- Job: guard eight cables and hoses where they pass up the swivel axis of a welding robot, and keep gear grease away from them.
- Datum: top face of the turning table, heights positive upward, everything on the swivel axis.
- Table, which carries the part: Ø100 recess from 0 to −8, then a Ø82 bore down to −26.
- Head, bolted on top: Ø100 recess from 0 to +8, then a Ø70 cable way.
- Fixed base: rotary seal for an 80 mm shaft, from −265 to −255. The part enters it from above. The cable duct opens at −288.
- Between them, a gear sleeve with a Ø90 bore spins round the part at up to 735 rpm, from −244 to −30.
- Motion: turns with the table, ±182° at 105°/s. The lines twist inside it and lie on a 21 mm radius; the thickest is 13 mm.
- Load: only the drag of the seal and the lines.
- 300 a year.

The part has to be smooth inside, round at the seal and clear of a spinning sleeve, so I turn it from C45 hollow bar and blacken it. The bore is 70 mm, flush with the cable way above. Outside it is 80 mm for the seal, which leaves a 5 mm wall and 5 mm to the sleeve.

The seat in the table is 82.07 mm, a press fit in the 82 mm bore. Being larger than the seal's land, it lets that land pass through the table unscored. A 99.9 mm collar, 14 mm high, sits on the recess floor and stops 2 mm short of the head's.

The lower end tapers from 80 to 75 mm over 8 mm to open the seal's lip during assembly. It ends at −278, past the seal and 10 mm above the duct. At 1.83 rad/s the lip sees only 0.07 m/s, so the land stays unhardened.

The model, in build123d:

```python
"""Cable tube. Guards the loom where it twists in the swivel. z counts up from the underside of the robot's base; the table's top face, the datum, lies at z = 350"""

import math
from typing import NamedTuple
from build123d import *

def bends(corners):
    """For each corner (u, v, radius) of an outline: where its arc begins, its middle and its end."""
    points = [Vector(c[0], c[1]) for c in corners]
    for k, corner in enumerate(corners):
        here, radius = points[k], corner[2] if len(corner) > 2 else 0
        back, ahead = (points[k - 1] - here).normalized(), (points[(k + 1) % len(points)] - here).normalized()
        half = math.acos(max(-1, min(1, back.dot(ahead)))) / 2
        if radius:
            reach = radius / math.tan(half)
            yield here + back * reach, here + (back + ahead).normalized() * (radius / math.sin(half) - radius), here + ahead * reach
        else:
            yield here, None, here


def anticlockwise(corners):
    return corners if sum(a[0] * b[1] - a[1] * b[0] for a, b in zip(corners, [*corners[1:], corners[0]])) > 0 else corners[::-1]


def outline(corners):
    """A sketch face from corners (u, v) or (u, v, radius)."""
    arcs, edges = list(bends(anticlockwise(corners))), []
    for (start, middle, end), following in zip(arcs, arcs[1:] + arcs[:1]):
        if middle is not None:
            edges.append(Edge.make_three_point_arc(start, middle, end))
        if (following[0] - end).length > 1e-6:
            edges.append(Edge.make_line(end, following[0]))
    return Face(Wire(edges))


def steps(start, *lengths):
    """The line of a turned piece from (diameter, up to) pairs."""
    line = []
    for d, end in lengths:
        line += [(d, start), (d, end)]
        start = end
    return line


class Turned(NamedTuple):
    """A turned piece: its outside and its bore as (diameter, z) from bottom to top. Square outer corners are chamfered, except at the levels in plain."""
    outside: list
    inside: list = ()
    chamfer: float = 0.5
    plain: tuple = ()

    def line(self, bore=False):
        points, side = (self.inside, -1) if bore else (self.outside, 1)
        far = 9999 if bore else 0
        points, out = [(far, points[0][1]), *points, (far, points[-1][1])], []
        for a, b, c in zip(points, points[1:], points[2:]):
            size = min(self.chamfer, abs(a[0] - c[0]) / 5)
            if b[1] in self.plain:
                out.append(b)
            elif a[1] == b[1] and b[0] == c[0] and side * (b[0] - a[0]) > 0.4:
                out += [(b[0] - 2 * side * size, b[1]), (b[0], b[1] + size)]
            elif a[0] == b[0] and b[1] == c[1] and side * (b[0] - c[0]) > 0.4:
                out += [(b[0], b[1] - size), (b[0] - 2 * side * size, b[1])]
            else:
                out.append(b)
        return out

    def section(self):
        outside = self.line()
        inside = self.line(True) if self.inside else [(0, outside[0][1]), (0, outside[-1][1])]
        return Plane.XZ * outline([(d / 2, z) for d, z in outside + inside[::-1]])


TUBE_D = 80
TUBE_BORE = 70
COLLAR_D, COLLAR_Z = 100, (342, 356)
TUBE_SEAT = TUBE_D + 2  # so that the seal's land passes the table unscored
CABLE_TUBE = Turned([(TUBE_D - 5, 72), *steps(80, (TUBE_D, 322), (TUBE_SEAT + 0.07, COLLAR_Z[0]), (COLLAR_D - 0.1, COLLAR_Z[1]))],  # the cone opens the seal's lip
                    steps(72, (TUBE_BORE, COLLAR_Z[1])), 1)

with BuildPart() as piece:
    revolve(CABLE_TUBE.section(), Axis.Z)

result = piece.part
```
